This part carries the windings and both bearings of a direct-drive propeller motor. Heights count from the top of the motor deck, which is 6 mm thick.

- Deck: 42 mm centre hole; four holes for M6 screws from below, on a 66 mm circle at 45° to the arm; between them four air windows, from 23 to 42.5 mm radius.
- Bearings 6003 (35 mm outside, 10 mm wide): from -4 to 6 mm and from 44 to 54 mm.
- Stator: bore 90 mm, from 13 to 38 mm, with a shallow round rib, part of a 7 mm circle centred 47 mm out at 45°.
- Rotor: above 47 mm stay within 50 mm diameter, and end below 55 mm.

Loads are 540 N of thrust either way and 40 N m of peak torque. Cooling air from the windows must reach the stator. The bearings must stay tight up to 115 °C. Make it light; 480 are needed a year.

Bearings and stator must share one axis, so I turn the part from 6061-T6 and mill the windows. The centre is a tower 42 to 43 mm across, with walls of 3.5 to 4 mm round the bearings. Its lower end is also the spigot that centres the part in the deck.

Aluminium grows more than the steel rings, so the seats are bored to 34.96 mm, 0.04 under size. By 115 °C a seat outgrows its ring by 0.039 mm, so a full-size ring is only just tight. A ring may be 0.011 mm small, and the squeeze on it is gone at about 90 °C. Both rings must therefore be set in retaining compound, which holds them from there on. Between the seats the bore narrows to 32 mm, which gives each outer ring a shoulder to take thrust.

Four spokes, 12 mm wide, stand over the deck's solid places, and the air passes between them. They hold the M6 threads, 12 mm deep. The spokes end 22 mm above the deck; higher up only the tower and a rim 3 mm thick remain, which saves weight.

The stator sits on a ledge 94 mm across. A groove for its rib takes the torque: 40 N m at 45 mm is about 0.9 kN.

The model, in FreeCAD:

```python
"""Stator carrier. Here z = 0 is 48 mm below the top of the motor deck, and x runs along the arm."""

import math
import FreeCAD as App
import Part
from FreeCAD import Vector

ARM_COUNT = 8
PITCH = {3: 0.5, 4: 0.7, 5: 0.8, 6: 1, 8: 1.25}
DECK_Z = 42
DECK_T = 6
DECK_TOP = DECK_Z + DECK_T
SPIGOT_D, MOTOR_BOLT_R = 42, 33
BEARING_D = 35
BEARING_W = 10
BEARING_Z = (44, 92)
STATOR_BORE = 90
STATOR_Z = 61
STATOR_H = 25
KEY_D, KEY_R = 7, 47  # the key takes the torque; stator and magnet ring are bonded with heat-cured epoxy for 180 C
TOWER_TOP = BEARING_Z[1] + BEARING_W
CARRIER_OUT = [(SPIGOT_D - 1, BEARING_Z[0]), (SPIGOT_D - 0.05, BEARING_Z[0] + 0.5), (SPIGOT_D - 0.05, DECK_TOP), (STATOR_BORE - 1, DECK_TOP), (STATOR_BORE - 1, STATOR_Z - 6), (94, STATOR_Z - 3), (94, STATOR_Z),
               (STATOR_BORE - 0.1, STATOR_Z), (STATOR_BORE - 0.1, STATOR_Z + STATOR_H - 0.7), (STATOR_BORE - 1.5, STATOR_Z + STATOR_H), (SPIGOT_D, STATOR_Z + STATOR_H), (SPIGOT_D, TOWER_TOP)]
BEARING_SEAT = BEARING_D - 0.04  # at the tight end of P7, as light alloy needs: a full-size ring is tight up to 115 C, one 0.011 small up to about 90 C, and both are on retaining compound beyond. It takes 0.01 of the bearings' play, so they are of class C3
CARRIER_IN = [(BEARING_D + 1, BEARING_Z[0]), (BEARING_SEAT, BEARING_Z[0] + 0.5), (BEARING_SEAT, BEARING_Z[0] + BEARING_W), (32, BEARING_Z[0] + BEARING_W), (32, BEARING_Z[1]),
              (BEARING_SEAT, BEARING_Z[1]), (BEARING_SEAT, TOWER_TOP - 0.5), (BEARING_D + 1, TOWER_TOP)]
CARRIER_WINDOW, CARRIER_SPOKE, SPOKE_TOP, CARRIER_THREAD = (21.5, 42), 12, 70, 12
BAYS = [k * 360 / ARM_COUNT for k in range(ARM_COUNT)]
DIAGONALS = BAYS[1::2]


def polar(radius, angle):
    return radius * math.cos(math.radians(angle)), radius * math.sin(math.radians(angle))


def half_section(outside, inside):
    """Half of a turned piece, from corners (diameter, height)."""
    points = [Vector(d / 2, 0, z) for d, z in outside + inside[::-1]]
    return Part.Face(Part.makePolygon(points + points[:1]))


def sectors(radii, spokes, corner, height):
    """The windows of a ring between spokes {angle: width}; each spoke runs right across."""
    sides = sorted((angle + turn, width) for angle, width in spokes.items() for turn in (0, 180))
    sides.append((sides[0][0] + 360, sides[0][1]))
    windows = []
    for (a, width_a), (b, width_b) in zip(sides, sides[1:]):
        arcs = []
        for r in radii:
            start = a + math.degrees(math.asin(width_a / 2 / r))
            end = b - math.degrees(math.asin(width_b / 2 / r))
            arcs.append([Vector(*polar(r, t)) for t in (start, (start + end) / 2, end)])
        inner, outer = arcs
        wire = Part.Wire([
            Part.Arc(*inner).toShape(),
            Part.LineSegment(inner[2], outer[2]).toShape(),
            Part.Arc(*outer).toShape(),
            Part.LineSegment(outer[0], inner[0]).toShape(),
        ])
        window = Part.Face(wire).extrude(Vector(0, 0, height))
        upright = [e for e in window.Edges if e.BoundBox.ZLength > height / 2]
        windows.append(window.makeFillet(corner, upright))
    return windows


def hole(at, way, d, depth):
    """A round cutter that enters at a point and goes the given way."""
    return Part.makeCylinder(d / 2, depth, Vector(*at), Vector(*way))


def tapped(at, way, d, depth):
    """A blind thread, with the tap drill three pitches deeper."""
    return hole(at, way, d, depth).fuse(hole(at, way, d - PITCH[d], depth + 3 * PITCH[d])).removeSplitter()


def ring(d, bore, height):
    return Part.makeCylinder(d / 2, height).cut(Part.makeCylinder(bore / 2, height))


MOTOR_BOLTS = [polar(MOTOR_BOLT_R, a) for a in DIAGONALS]


def carrier_windows():
    return sectors(CARRIER_WINDOW, {45: CARRIER_SPOKE, 135: CARRIER_SPOKE}, 6, TOWER_TOP)


carrier = half_section(CARRIER_OUT, CARRIER_IN).revolve(Vector(0, 0, 0), Vector(0, 0, 1), 360)
for window in carrier_windows():
    carrier = carrier.cut(window)
carrier = carrier.cut(ring(2 * CARRIER_WINDOW[1], 2 * CARRIER_WINDOW[0], STATOR_H).translated(Vector(0, 0, SPOKE_TOP)))
carrier = carrier.removeSplitter()
for x, y in MOTOR_BOLTS:
    carrier = carrier.cut(tapped((x, y, DECK_TOP), (0, 0, 1), 6, CARRIER_THREAD))
carrier = carrier.cut(hole((*polar(KEY_R, 45), STATOR_Z), (0, 0, 1), KEY_D, STATOR_H))

result = carrier.removeSplitter()
Part.show(result)
```
